One trimmer on a generator regulator is set at the factory and must not be turned unnoticed afterwards. Design what covers it.

- The trimmer's top is 9.6 mm square and flat, with a shallow engraved scale round the rotor. One side is recessed by 0.4 mm over 7.6 mm of its length.
- The rotor is 3.6 mm across, in the centre, flush with the top, with a screwdriver slot.
- The cover goes on last, by hand, after calibration.
- A service engineer must be able to remove it without harming the trimmer.
- It should stand out from the black resin around it.
- Damp, oily air up to 70 °C, with vibration; 50,000 needed a year.

A self-adhesive disc is a simple cover: the slot cannot be reached without peeling it, and it comes off without touching the setting. A blob of lacquer would run into the rotor and lock it.

The disc is 9 mm across. It stays 0.3 mm inside three sides of the trimmer and overhangs the recessed side by 0.1 mm. A ring about 2.7 mm wide is left round the rotor for the adhesive. Being round, it needs no alignment and has no corner to lift.

It is die-cut from blue tamper-evident polyester film, about 0.1 mm thick with its adhesive, which shows up against black resin and withstands oil and damp. Plain polyester 0.2 mm thick is tough: a disc of it can be peeled off whole and stuck back, and does not show that the trimmer has been turned. The tamper-evident film leaves a pattern of adhesive on the trimmer when it is lifted. That layer is thin and soft, and a screwdriver still turns the rotor. Whether the disc can be peeled off and put back unseen needs a test on the trimmer itself.

CAD program (CadQuery, mm):

```python
"""Trimmer seal."""

import cadquery as cq

FILM_T = 0.1  # tamper-evident polyester, with its adhesive
SEAL_D = 9

result = cq.Workplane("XY").circle(SEAL_D / 2).extrude(FILM_T)
```
